- Wanted: the lower lid of a small servo, 50,000 a year. It shuts the case, keeps the board in place and completes the lead's clamp.
- Datum: middle of the servo's underside, z up, mm. Nothing may stand below z 0.
- Shell above: seam at z 3.6, 32.7 x 16.9 outside, 1.0 walls; its inner ribs start at z 5.1, but a corner post of radius 1.7 round each screw comes down to the seam.
- Four screws at ±14.2, ±6.4: thread 1.7, heads 3.2 x 1.4, 22 long, tips due at z 23.5.
- Motor at x -6.95: can 15.5 with 12 flats, rear at z 2.2, terminals down to z 1.3.
- Board: underside z 7.4, x 1.1 to 12.2, 14.4 wide, held from above.
- Lead at the +x end, z 3.0: three 1.2 cores side by side under a fixed jaw at x 13.8, z 3.45; rubber neck 5.2 x 2.8 in the end wall. A 30 N tug must stop here.

The lid nips the rubber neck, squeezes the lead and backs the board as its screws go home, so its heights matter more than its strength. It is moulded in PA6-GF30 with a 1.0 floor.

A 22 mm screw with its tip at z 23.5 puts the head's seat at z 1.5. The recesses are therefore 1.5 deep and hide the 1.4 heads, with 2.1 of material above, up to the seam. They break out through the long sides, because the skin left there would be only 0.3 thick.

The raised pads round the recesses are cut back to z 1.9 under the motor, 0.3 clear of its rear. The terminals clear the floor by 0.3 too.

Two long lips reach z 4.8 inside the upper shell with 0.15 of play. Three props end 0.1 below the board, which can't drop but isn't bent either. The lower jaw ends at z 2.55, leaving 0.9 for cores of 1.2. The window for the rubber neck is 0.2 undersize, so the neck is nipped; the clamp's hold needs a pull test.

The model, in CadQuery:

```python
"""Bottom cover."""

import math
import cadquery as cq

CASE_L, CASE_W, CORNER_R = 32.4, 16.6, 1.0
WALL, RIB, DRAFT, FLOOR_R = 1.0, 0.8, 0.5, 0.25
LOW_SEAM = 3.6
HIGH_SEAM = 18.4
INSIDE_R = 0.4
FIT, LEAD_IN, BREAK = 0.05, 0.3, 0.1
LIP_PLAY = 0.15
FLARE = (HIGH_SEAM - LOW_SEAM) * math.tan(math.radians(DRAFT))
FOOT_L, FOOT_W = CASE_L + 2 * FLARE, CASE_W + 2 * FLARE
DECK_T, LIP_H = 1.2, 1.2
DECK_UNDER = HIGH_SEAM - DECK_T
SCREW_X, SCREW_Y = 14.2, 6.4
SCREWS = [(sx * SCREW_X, sy * SCREW_Y) for sx in (-1, 1) for sy in (-1, 1)]
POST_R = 1.7
SCREW_HOLE = 1.85
SPOT_D, SPOT_DEEP, SPOT_GAP = 3.4, 1.5, 2.2
STAGES = [(0.3, 10, 35), (0.3, 10, 40), (0.3, 10, 40), (0.4, 10, 32)]
CENTRES = [module * (pinion + wheel) / 2 for module, pinion, wheel in STAGES]
OUTPUT_X = 8.2
MAIN_PIN_X = OUTPUT_X - CENTRES[3]
MOTOR_X = MAIN_PIN_X - CENTRES[0]
MOTOR_D = 15.5
MOTOR_FLATS = 12.0
MOTOR_L = 15.0
MOTOR_REAR = DECK_UNDER - MOTOR_L
BOARD_Z = 7.4
LEDGE_X = 10.5
PROP_L = 1.6
PROP_GAP = 0.1
PARTITION_X = MOTOR_X + MOTOR_D / 2 + FIT + WALL / 2
LEAD_Z = 3.0
WIRE_D = 1.2
NECK = (5.2, 2.8)
NECK_R = 0.6
NIP = 0.2
JAW_X = 13.8
JAW_W = 4.4
JAW_GAP = WIRE_D - 0.3
NEAR = 0.004


def above(z):
    """A workplane at height z that extrudes upward."""
    return cq.Workplane("XY", origin=(0, 0, z))


def below(z):
    """A workplane at height z that extrudes downward; its y runs the other way."""
    return cq.Workplane(cq.Plane((0, 0, z), xDir=(1, 0, 0), normal=(0, 0, -1)))


def inside(z, height, length, width, wall=WALL, post_r=POST_R, corner_r=INSIDE_R):
    """The room behind the walls of a case of this length and width, less the four screw posts."""
    room_l, room_w = length - 2 * wall, width - 2 * wall
    post_x, post_y = SCREW_X - post_r, SCREW_Y - post_r
    return (
        above(z)
        .rect(room_l, 2 * post_y)
        .extrude(height)
        .union(above(z).rect(2 * post_x, room_w).extrude(height))
        .edges("|Z")
        .filter(lambda e: abs(e.Center().x) < post_x + NEAR and abs(e.Center().y) < post_y + NEAR)
        .fillet(post_r)
        .edges("|Z")
        .filter(lambda e: abs(e.Center().x) > room_l / 2 - NEAR or abs(e.Center().y) > room_w / 2 - NEAR)
        .fillet(corner_r)
    )


def lead_window():
    """The opening in the end wall that nips the grommet's neck."""
    return (
        cq.Workplane("XY", origin=(FOOT_L / 2, 0, LEAD_Z))
        .box(4 * WALL, NECK[0] - NIP, NECK[1] - NIP)
        .edges("|X")
        .fillet(NECK_R)
    )


pad_top, lip_top, jaw_z = SPOT_DEEP + RIB, LOW_SEAM + LIP_H, LEAD_Z - JAW_GAP / 2
lip_face, lip_l = FOOT_W / 2 - WALL - LIP_PLAY, 2 * (SCREW_X - POST_R - LIP_PLAY)

outline = cq.Sketch().rect(FOOT_L, FOOT_W).vertices().fillet(CORNER_R + FLARE).reset()
cover = (
    below(LOW_SEAM)
    .placeSketch(outline)
    .extrude(LOW_SEAM, taper=DRAFT)
    .faces("<Z")
    .edges()
    .fillet(LEAD_IN)
)

# Room, stepped over the screws' recesses and relieved for the motor's end
upper_room = inside(pad_top, LOW_SEAM - pad_top, FOOT_L, FOOT_W)
lower_room = (
    inside(WALL, pad_top - WALL, FOOT_L, FOOT_W, post_r=SPOT_D / 2 + RIB)
    .faces("<Z")
    .edges()
    .fillet(FLOOR_R)
)
relief_z, relief_h = MOTOR_REAR - LEAD_IN, pad_top - MOTOR_REAR + LEAD_IN
motor_end = (
    above(relief_z)
    .moveTo(MOTOR_X, 0)
    .circle(MOTOR_D / 2 + BREAK)
    .extrude(relief_h)
    .intersect(
        above(relief_z)
        .moveTo(MOTOR_X, 0)
        .rect(2 * MOTOR_D, MOTOR_FLATS + 2 * BREAK)
        .extrude(relief_h)
    )
)
cover = cover.cut(upper_room).cut(lower_room).cut(motor_end)

# Lips that locate it in the upper shell
lips = (
    above(WALL)
    .pushPoints([(0, RIB / 2 - lip_face), (0, lip_face - RIB / 2)])
    .rect(lip_l, RIB)
    .extrude(lip_top - WALL)
    .edges("|Z")
    .fillet(INSIDE_R - FIT)
    .faces(">Z")
    .edges()
    .chamfer(2 * BREAK)
)
lip_roots = (
    above(WALL)
    .pushPoints([(0, -lip_face), (0, lip_face)])
    .rect(2 * SCREW_X, 2 * RIB)
    .extrude(LOW_SEAM - WALL)
)
cover = cover.union(lips).union(lip_roots)

# Three props under the board, opposite the upper shell's two ledges and cross wall, which hold it from above
prop_y = lip_face - BREAK - WALL / 2
props = (
    above(WALL)
    .pushPoints([(LEDGE_X, -prop_y), (LEDGE_X, prop_y)])
    .rect(PROP_L, WALL)
    .extrude(BOARD_Z - PROP_GAP - WALL, taper=DRAFT)
)
middle_prop = (
    above(WALL)
    .moveTo(PARTITION_X + LEAD_IN, 0)
    .rect(WALL, 2 * PROP_L)
    .extrude(BOARD_Z - PROP_GAP - WALL, taper=DRAFT)
)
cover = cover.union(props).union(middle_prop)

# Lower jaw of the lead's clamp
jaw = (
    above(WALL)
    .moveTo(JAW_X, 0)
    .rect(WALL, JAW_W)
    .extrude(jaw_z - WALL)
    .faces(">Z")
    .edges("|Y")
    .chamfer(2 * BREAK)
)
cover = cover.union(jaw)

# Recesses for the screws' heads, open to the long sides
recesses = (
    above(0)
    .pushPoints(SCREWS)
    .circle(SPOT_D / 2)
    .extrude(SPOT_DEEP)
    .union(
        above(0)
        .rarray(2 * SCREW_X, FOOT_W, 2, 2)
        .rect(SPOT_GAP, SPOT_D)
        .extrude(SPOT_DEEP)
    )
)
screw_holes = above(0).pushPoints(SCREWS).circle(SCREW_HOLE / 2).extrude(LOW_SEAM)
cover = cover.cut(recesses).cut(screw_holes).cut(lead_window())

result = cover
```
